When the lid of our benchtop centrifuge stands open at 100°, the heels of its two hinge plates must meet something solid on the deck. Please design that stop.

The deck is 1.5 mm steel sheet, open from below during assembly. Two hinge brackets are screwed to it. Their front feet are 3 mm thick and lie 83 to 103 mm either side of the centre line. Take the feet's rear edges and the deck's top as zero.

The heels are 3 mm thick and sit 90 to 93 mm either side of the centre. At 100° their faces are upright, 8 mm behind zero. A 50 N push on the lid's edge makes each heel press forward with about 600 N, some 5 mm above the deck.

With the lid shut and drawn down by vacuum, the hinge plates pass 9.5 mm above the deck behind zero. The open lid's side walls pass 97 mm from the centre. Water and ethanol may be spilled here. Yearly need: 800.

A plain square bar does this job. Its 8 mm width fills the space between the feet and the heels, so it fixes the opening angle without adjustment. Its 8 mm height leaves 1.5 mm under the shut lid's hinge plates.

The bar is 192 mm long. Each end overlaps a bracket foot by 13 mm, directly opposite the heel. The 600 N therefore passes straight through the bar into the foot: 600 / (13 × 3) = 15 MPa. The middle of the bar is hardly bent, and its own screws do not take the push sideways.

The heel presses about 5 mm up, while the foot is only 3 mm high, so the bar tries to roll forward. Two M4 screws from under the deck, 140 mm apart, hold it down.

I saw it from square stainless steel 303 bar, since the drawn faces serve as they are. Only two tapped holes are added. This grade machines freely and bears the spills.

The part in CadQuery (millimetres):

```python
"""Lid stop. The origin is on the deck's top under the bar's middle, 4 mm behind the rear edges of the brackets' front feet."""

import cadquery as cq

STOP = 8
STOP_HALF = 96
STOP_SCREW_X = (-70, 70)

bar = (
    cq.Workplane("XY")
    .box(2 * STOP_HALF, STOP, STOP, centered=(True, True, False))
    .faces(">Z")
    .workplane(origin=(0, 0, STOP))
    .pushPoints([(x, 0) for x in STOP_SCREW_X])
    .hole(4)
)

result = bar
```
